- Houses a robot gripper's drive and carries its finger linkage.
- Datum: the wrist's axis on the mounting face; x forward, z away from the wrist.
- Wrist: 20 mm pilot, 2 mm high; four M5 on a 31.5 mm circle at 45°; 4 mm dowel at x −15.75.
- Drive on the line z = 20: motor 32 mm across, x −110 to −38, on a plate 41.9 mm wide, held by an M3 screw through each side at x −34, z 24; bearing block, 16 × 42 mm, at x 38 to 54; rack, ending at x 107 when open.
- Driver board: 18 × 37 mm, at x −128, on two M2.5 screws at y ±5.
- Rack's guide pin: 10 mm, pressed into the nose on the drive's line; a plate on two M3 screws at y ±17 covers it.
- Two covers, each on two M3 screws, shut 8 mm service holes: 48 × 46 mm on the mounting face at x 54, and 36 × 26 mm on the +y side at x −114.
- Pinion shafts at (92, ±22), in 12 mm bushes; 6 mm link pins at (70, ±42).
- A lid and its seal close the far side, from z 36.2 to 40.
- Loads: 2,350 N peak along the screw; 3 kg in the fingers.
- Rain and dust. 60 a year.

The drive is a long line of parts that must stay aligned, so one block holds them all. I mill it from 6061 with a single hollow that opens toward the lid; the drive drops in from there as one unit.

The body is 262 mm long. It is only 48 mm wide along the motor and widens to 100 mm just behind the pinions. The floor is 3 mm thick, and so are the side walls at their thinnest. The hollow's corners have a 6.5 mm radius, so a stout cutter can reach down 33 mm.

The screw's 2,350 N would load small fasteners heavily. The bearing block therefore sits in a slot that cuts 6 mm into each side. The nose wall is 7 mm thick, because the rack stops against it and it holds the rack's guide pin.

Seats for bushes and dowels are reamed in one clamping, so both pinions mesh alike. Fourteen M3 threads hold the lid.

CAD program (CadQuery, mm):

```python
"""Gripper body."""

from math import cos, radians, sin
import cadquery as cq


def toward(point, length, angle):
    """The point that lies so far from another, at that angle."""
    return point[0] + length * cos(radians(angle)), point[1] + length * sin(radians(angle))


def ring(d, count, start=0):
    return [toward((0, 0), d / 2, start + 360 * k / count) for k in range(count)]


def both(*points):
    """Each point and its mirror image across the x axis."""
    return [(x, side * y) for x, y in points for side in (-1, 1)]


PITCH = {2.5: 0.45, 3: 0.5, 4: 0.7, 5: 0.8, 6: 1, 8: 1.25, 10: 1.5, 12: 1.75}
CORE = {2.5: 2.05, 3: 2.5, 4: 3.3, 5: 4.2, 6: 5, 8: 6.8, 10: 8.5, 12: 10.2}
CLEAR = {2.5: 2.9, 3: 3.4, 4: 4.5, 5: 5.5, 6: 6.6, 8: 9, 10: 11, 12: 12.5}
SINK = 2.24  # head of an ISO 10642 screw, in thread diameters
LID_THREAD = (3, 8)
PRESS = 0.02

SMALL_OUTPUT_SCREW, SMALL_OUTPUT_HOLES, SMALL_DOWEL = 5, ring(31.5, 4, 45), (15.75, 0)
DOWEL_D = 4
HAND_W, HAND_WALL, LID_GASKET = 40, 3, (1, 0.8)  # the gasket as cut, and squeezed
HAND_MID = HAND_W / 2
HAND = [(-148, 24), (40, 24), (60, 50), (79, 50), (114, 41)]
MOTOR_ROOM, GEAR_ROOM = (-79, -23, 21), (73, 107, 37.5)  # from, to, half width
HAND_ROOMS = [(-140, -89, 21), MOTOR_ROOM, (-15, 26, 21), (-140, 34, 17), (20, 66, 15), (58, 86, 30), GEAR_ROOM]
LID_SCREWS = both((-144, 15), (-84, 20), (-19, 20), (31, 20), (53, 31), (88, 42.5), (110.5, 30))
LID_DOWELS, LID_DOWEL = both((63, 36)), (3, 10)
INNER_PIVOT = (92, 22)
OUTER_PIVOT = (70, 42)
PIN_D = 6
JOURNAL_BUSH = (12, 18, 1)
RACK_GUIDE = (10, 24)
THRUST_X = (38, 54)
THRUST_W = 42
NOSE_SCREWS = both((0, 17))
SIDE_COVER = (48, 46, 8)
TOP_COVER = (36, 26, 3)
SERVICE_HOLE = 8
MOUNT_X = (-38, -30)
MOUNT_SCREW_Z = 24
HAND_DRIVER_X = -128
HAND_DRIVER_HOLES = both((HAND_DRIVER_X, 5))
HAND_PILOT = 20
HAND_DOWEL = (-SMALL_DOWEL[0], 0)

LID_Z = HAND_W - HAND_WALL
BODY_H = LID_Z - LID_GASKET[1]
NOSE_X = HAND[-1][0]
NOSE_WALL = NOSE_X - GEAR_ROOM[1]

FLOOR = cq.Plane(origin=(0, 0, HAND_WALL), xDir=(1, 0, 0), normal=(0, 0, 1))
TOP = cq.Plane(origin=(0, 0, BODY_H), xDir=(1, 0, 0), normal=(0, 0, 1))
NOSE = cq.Plane(origin=(NOSE_X, 0, HAND_MID), xDir=(0, 0, 1), normal=(1, 0, 0))
MOUNT_SCREWS = [
    cq.Plane(origin=(sum(MOUNT_X) / 2, side * HAND[0][1], MOUNT_SCREW_Z), xDir=(1, 0, 0), normal=(0, side, 0))
    for side in (-1, 1)
]
HAND_COVERS = {
    "Gripper side cover": (SIDE_COVER, cq.Plane(origin=(54, 0, 0), xDir=(1, 0, 0), normal=(0, 0, -1))),
    "Gripper top cover": (TOP_COVER, cq.Plane(origin=(-114, HAND[0][1], BODY_H / 2), xDir=(1, 0, 0), normal=(0, 1, 0))),
}


def drill(d, depth, plane, points=((0, 0),)):
    """Flat-bottomed holes into the face on this plane."""
    return cq.Workplane(plane).pushPoints(list(points)).circle(d / 2).extrude(-depth)


def pilot_depth(size, depth):
    return round(depth + 3 * PITCH[size], 1)


def tap(size, depth):
    """Blind threads, with the core hole and the drill's point behind them."""
    r, deep = CORE[size] / 2, pilot_depth(size, depth)
    return (
        cq.Workplane("XZ")
        .polyline([(0, 0), (0, -deep - 0.6 * r), (r, -deep), (r, -depth), (size / 2, -depth), (size / 2, 0)])
        .close()
        .revolve(360, (0, 0, 0), (0, 1, 0))
    )


def cover_screws(size):
    return ring(size[0] - 10, 2)


def hand_block():
    return (
        cq.Workplane("XY")
        .polyline([(x, -y) for x, y in HAND] + HAND[::-1])
        .close()
        .extrude(BODY_H)
        .edges("|Z")
        .filter(lambda e: abs(e.Center().x - HAND[1][0]) > 0.01)
        .fillet(5)
        .edges("|Z")
        .filter(lambda e: abs(e.Center().x - HAND[1][0]) < 0.01)
        .fillet(9)
    )


def hand_room():
    """One hollow from driver to nose; it narrows round the lid's screws, and the thrust block is let into its sides."""
    room = (
        cq.Workplane(FLOOR)
        .center(sum(THRUST_X) / 2, 0)
        .slot2D(THRUST_W, THRUST_X[1] - THRUST_X[0], 90)
        .extrude(BODY_H)
    )
    for start, end, half in HAND_ROOMS:
        room = room.union(
            cq.Workplane(FLOOR)
            .center((start + end) / 2, 0)
            .rect(end - start, 2 * half)
            .extrude(BODY_H)
            .edges("|Z")
            .fillet(6.5)
        )
    return room


def make_gripper_body():
    body = (
        hand_block()
        .cut(hand_room())
        .cut(drill(RACK_GUIDE[0] - PRESS, NOSE_WALL, NOSE))
        .cut(drill(3, NOSE_WALL, NOSE, NOSE_SCREWS))
        .cut(drill(PIN_D, BODY_H, TOP, both(OUTER_PIVOT)))
    )
    for d, points in (
        (HAND_PILOT + 0.05, [(0, 0)]),
        (CLEAR[SMALL_OUTPUT_SCREW], SMALL_OUTPUT_HOLES),
        (DOWEL_D + 0.1, [HAND_DOWEL]),
        (2.5, HAND_DRIVER_HOLES),
        (JOURNAL_BUSH[0], both(INNER_PIVOT)),
    ):
        body = body.cut(drill(d, HAND_WALL, FLOOR, points))

    lid_thread = tap(*LID_THREAD)
    for x, y in LID_SCREWS:
        body = body.cut(lid_thread.translate((x, y, BODY_H)))
    body = body.cut(drill(LID_DOWEL[0] - PRESS, LID_DOWEL[1] - HAND_WALL, TOP, LID_DOWELS))

    for plane in MOUNT_SCREWS:
        body = (
            body.copyWorkplane(cq.Workplane(plane))
            .pushPoints([(0, 0)])
            .cskHole(CLEAR[3], SINK * 3, 90, depth=HAND_WALL)
        )

    for size, plane in HAND_COVERS.values():
        body = body.cut(drill(3, HAND_WALL, plane, cover_screws(size)))
        body = body.cut(drill(SERVICE_HOLE, HAND_WALL, plane, [(SERVICE_HOLE / 2, 0)]))
    return body


result = make_gripper_body()
```
